- Closes the air groove of a sheet gripper and turns 5 bar air into a flat, even, outward jet of about 4.7 l/s. A choked opening passes 1.18 l/s per mm² before losses; allow a fifth for losses.
- Datum: the flat seat in the aluminium body.
- Groove in the body: 19 to 23 mm diameter, round the seat. The floor outside it is flat, level with the seat, to 37 mm diameter.
- Centring bore: 6 mm H7, 1.4 mm deep. Beyond it an M5 × 0.5 thread runs through to an air chamber 6 mm past the seat.
- The body's rim is 3 mm in front of the seat; this part must stay behind it.
- No air may reach the front face except by the jet.
- The flow must not depend on how hard the part is tightened, and users remove it for cleaning.
- Dry, filtered air; 800 pieces a year.

A flow of 4.7 l/s after losses needs about 5 mm². Round the groove's 23 mm edge that is a gap of 0.07 mm, so a 19 mm shoulder stands 0.07 mm over the underside and seats on the body. Torque then can't alter the gap.

The disc is 25 mm across, which gives the slit a 1 mm land outside the groove. Its outer edge underneath stays sharp as the jet's lip. The face lies 0.1 mm behind the rim.

Disc, pilot and M5 × 0.5 stem are one piece of 303 stainless, turned stem first, so no screw hole pierces the face. The pilot stops 0.2 mm short of its bore's bottom, so only the shoulder seats. About seven threads engage. The wide shoulder's friction takes two thirds of the torque, so at 1.5 N m they clamp with some 1,000 N (friction 0.15), against at most 0.5 × π/4 × 25² = 245 N of air.

A blind, broached socket takes a 4 mm hexagon key.

The part in build123d (millimetres):

```python
"""Deflector 60. z = 0 is the plane of the body's rim, with z toward the stem; the seat is at z = 3."""

from dataclasses import dataclass
from math import radians, tan
from build123d import *

@dataclass(frozen=True)
class Thread:
    name: str
    d: float
    pitch: float
    drill: float
    mouth: float  # diameter of the 90 deg lead-in


M5_FINE = Thread("M5x0.5", 5, 0.5, 4.5, 5.4)
DRILL_POINT = 118  # degrees


@dataclass(frozen=True)
class Nozzle:
    """The deflector and its seat in the body. Disc, shoulder, pilot and threaded stem are one piece, so no hole leads from the supply to the face."""

    d: float  # deflector
    floor: float  # depth of the recess
    sunk: float  # the deflector's face behind the rim
    slit: float  # height of the shoulder that bears on the floor
    pilot_d: float  # bore that centres the deflector, H7 after anodising
    pilot_depth: float
    groove_d: float  # middle of the ring groove under the deflector
    groove_w: float
    groove_depth: float
    feed_d: float  # holes from the side bores to the groove
    stem: Thread
    stem_end: float

    @property
    def shoulder_d(self):
        return self.groove_d - self.groove_w

    @property
    def pilot_end(self):
        return self.floor + self.pilot_depth - PILOT_END_GAP

    @property
    def neck_d(self):
        return self.stem.d - NECK_UNDER


NOZZLE_60 = Nozzle(d=25, floor=3, sunk=0.1, slit=0.07, pilot_d=6, pilot_depth=1.4, groove_d=21, groove_w=2, groove_depth=1.5, feed_d=1.9, stem=M5_FINE, stem_end=9.4)
PILOT_PLAY = 0.03  # off the deflector's pilot, which is h7 from there: 0.03 to 0.054 of play
PILOT_END_GAP = 0.2  # keeps the pilot off the bottom, so that the shoulder sets the slit
PILOT_EDGE = 0.2  # chamfer on the pilot's end
NECK_UNDER, NECK_W = 0.7, 1.1  # thread relief on the stem
DEFLECTOR_EDGE = 0.4  # chamfer round the face
SOCKET_AF, SOCKET_MOUTH = 4.05, 5.2  # for an ISO 2936 key 4; tightened to 1.5 N m
SOCKET_DEPTH, SOCKET_DRILL, SOCKET_DRILL_DEPTH = 2.4, 4.1, 2.9


def point_length(d):
    """Length of a twist drill's point."""
    return d / 2 / tan(radians(DRILL_POINT / 2))


def turned(outline):
    """The solid of revolution of an outline of (radius, z)."""
    with BuildPart(mode=Mode.PRIVATE) as solid:
        with BuildSketch(Plane.XZ):
            Polygon(*outline, align=None)
        revolve(axis=Axis.Z)
    return solid.part


def drilled_hole(d, depth, lead_in=0):
    """A blind hole from z = 0 downward, which ends in the drill's point."""
    mouth = [(d / 2 + lead_in, 0), (d / 2, -lead_in)] if lead_in else [(d / 2, 0)]
    return turned([(0, 0), *mouth, (d / 2, -depth), (0, -depth - point_length(d))])


def from_face(angle=0, radius=0, z=0):
    """A place on the working side of a body, with its z pointing out of the face."""
    return Rot(0, 0, angle) * Pos(radius, 0, z) * Rot(180, 0, 0)


def deflector_blank(nozzle):
    """Disc, shoulder, pilot and stem. The underside's edge stays sharp: it is the nozzle's lip."""
    thread_from = nozzle.pilot_end + NECK_W
    with BuildPart(mode=Mode.PRIVATE) as blank:
        with BuildSketch(Plane.XY.offset(nozzle.sunk)):
            Circle(nozzle.d / 2)
        extrude(amount=nozzle.floor - nozzle.slit - nozzle.sunk)
        # Shoulder, pilot, relief and thread
        with BuildSketch(Plane.XY.offset(nozzle.floor)):
            Circle(nozzle.shoulder_d / 2)
        extrude(amount=-nozzle.slit)
        with BuildSketch(Plane.XY.offset(nozzle.floor)):
            Circle((nozzle.pilot_d - PILOT_PLAY) / 2)
        extrude(amount=nozzle.pilot_end - nozzle.floor)
        chamfer(blank.edges().group_by(Axis.Z)[-1], PILOT_EDGE)
        with BuildSketch(Plane.XY.offset(nozzle.pilot_end)):
            Circle(nozzle.neck_d / 2)
        extrude(amount=NECK_W)
        with BuildSketch(Plane.XY.offset(thread_from)):
            Circle(nozzle.stem.d / 2)
        extrude(amount=nozzle.stem_end - thread_from)
        chamfer(blank.edges().group_by(Axis.Z)[-1], NECK_UNDER / 2)
    return blank.part


nozzle = NOZZLE_60

with BuildPart() as deflector:
    add(deflector_blank(nozzle))
    chamfer(deflector.faces().sort_by(Axis.Z)[0].outer_wire().edges(), DEFLECTOR_EDGE)
    # Hexagon socket, broached in a countersunk blind hole
    with Locations(from_face(z=nozzle.sunk)):
        add(drilled_hole(SOCKET_DRILL, SOCKET_DRILL_DEPTH, (SOCKET_MOUTH - SOCKET_DRILL) / 2), mode=Mode.SUBTRACT)
    with BuildSketch(Plane.XY.offset(nozzle.sunk)):
        RegularPolygon(SOCKET_AF / 2, 6, major_radius=False)
    extrude(amount=SOCKET_DEPTH, mode=Mode.SUBTRACT)

result = deflector.part
```
